We need the sun gear that takes a servo motor's torque into the elbow reducer of a robot. Measure from the motor's flange. The Ø22 shaft ends at 45 mm, with a shoulder at 7 mm, a 6 mm key from 12 to 40 mm and an M6 thread in its end. Two planet gears stand opposite each other at 30 mm centres: 36 teeth, module 1.25, profile shift −0.3, faces from 72 to 84 mm. The ratio is 3:1. From 36 mm onward everything must fit a Ø40 bore. The drive gives 8 N m at most, reversing, at 4,000 rpm in grease. Play would show at the tool. Yearly need: 400.

A 3:1 ratio means 12 teeth, few enough to be undercut, so the profile is shifted by +0.3 to match the planets' −0.3. The root is then 12.6 mm across, far too small to fit over a 22 mm shaft. The gear therefore stands ahead of the shaft on a neck.

A Ø36 hub holds the shaft with a close keyway and clears the reducer's bore by 2 mm a side. The neck is Ø12.5, just under the root, and 21 mm long. The hub stands 11.7 mm above the root, so a hob or grinding wheel over Ø49 would cut into it before the teeth are finished. Both are therefore to be Ø40 at most, which leaves 2.8 mm to the hub. A 6.6 mm hole runs through gear and neck for a long M6 screw, which clamps the hub against the shaft's end. The hollow neck sees about 23 MPa in torsion at 8 N m.

The teeth run from 71 to 85 mm, 1 mm past the planets at each end. 16MnCr5 is hobbed, hardened and ground.

The model, in CadQuery:

```python
"""J3 input gear."""

import math
import cadquery as cq

LEAD_IN = 0.5
CLEAR = {3: 3.4, 4: 4.5, 5: 5.5, 6: 6.6, 8: 9, 10: 11}
KEYWAY = {12: (4, 1.8), 14: (5, 2.3), 22: (6, 2.8)}  # DIN 6885: width, depth in the hub


def evenly(count, first=0):
    return [first + 360 * k / count for k in range(count)]


def polar(r, angle):
    return r * math.cos(math.radians(angle)), r * math.sin(math.radians(angle))


# Motor shaft
shaft, shaft_l, shoulder, end_m = 22, 45, 7, 6

PLANET_SHIFT = -0.3
BACKLASH = 0.08
RELIEF = (7, 3)
UNDERCUT = 0.4

# Pinion
module, teeth, shift = 1.25, 12, -PLANET_SHIFT
hub, hub_end, neck = 36, 50, 12.5
gear_start, gear_end = 71, 85


def flank(module, teeth, shift, backlash):
    """Radii and half angles of an involute tooth, from root to tip."""
    pitch, alpha = module * teeth / 2, math.radians(20)
    base, root, tip = pitch * math.cos(alpha), pitch - (1.25 - shift) * module, pitch + (1 + shift) * module

    def involute(r):
        a = math.acos(min(base / r, 1))
        return math.tan(a) - a

    half = (math.pi * module / 2 + 2 * shift * module * math.tan(alpha) - backlash) / (2 * pitch) + involute(pitch)
    return [(r, math.degrees(half - involute(r))) for r in (root, base, (2 * base + tip) / 3, tip)]


def gear_profile(module, teeth, shift=0):
    """A spur gear with a tooth on +x; its root lies inside the base circle."""
    side = flank(module, teeth, shift, BACKLASH)
    (root, foot), (tip, _), step = side[0], side[-1], 360 / teeth
    profile = cq.Workplane("XY").moveTo(*polar(root, -foot))
    for a in evenly(teeth):
        _, low, middle, top = [polar(r, a - half) for r, half in side]
        profile = profile.lineTo(*low).threePointArc(middle, top)
        foot_point, low, middle, top = [polar(r, a + half) for r, half in side]
        profile = (
            profile.threePointArc(polar(tip, a), top)
            .threePointArc(middle, low)
            .lineTo(*foot_point)
            .threePointArc(polar(root, a + step / 2), polar(root, a + step - foot))
        )
    return profile.close()


def disc(d, start, end):
    return cq.Workplane("XY", origin=(0, 0, start)).circle(d / 2).extrude(end - start)


start = shoulder + 1
key_width, key_depth = KEYWAY[shaft]
relief_start, relief_end = shaft_l - RELIEF[0], shaft_l - RELIEF[1]

# Hub and its machined seat, each with a lead-in at the mouth
gear = disc(hub, start, hub_end).cut(disc(shaft, start, shaft_l))
gear = gear.faces("<Z").edges().chamfer(LEAD_IN)

keyway = cq.Workplane("XY", origin=(0, 0, start)).box(
    shaft / 2 + key_depth, key_width, relief_start - start, centered=(False, True, False)
)
gear = gear.cut(keyway)

# The groove in which the keyway and the ground bore run out
gear = gear.cut(disc(shaft + 2 * key_depth + 1, relief_start, relief_end))
gear = gear.cut(disc(shaft + UNDERCUT, relief_start, shaft_l))

# Neck, teeth and the hole for the shaft's end screw
teeth_body = gear_profile(module, teeth, shift).extrude(gear_end - gear_start).translate((0, 0, gear_start))
gear = gear.union(disc(neck, hub_end, gear_start)).union(teeth_body)
gear = gear.cut(disc(CLEAR[end_m], start, gear_end))

result = gear
```
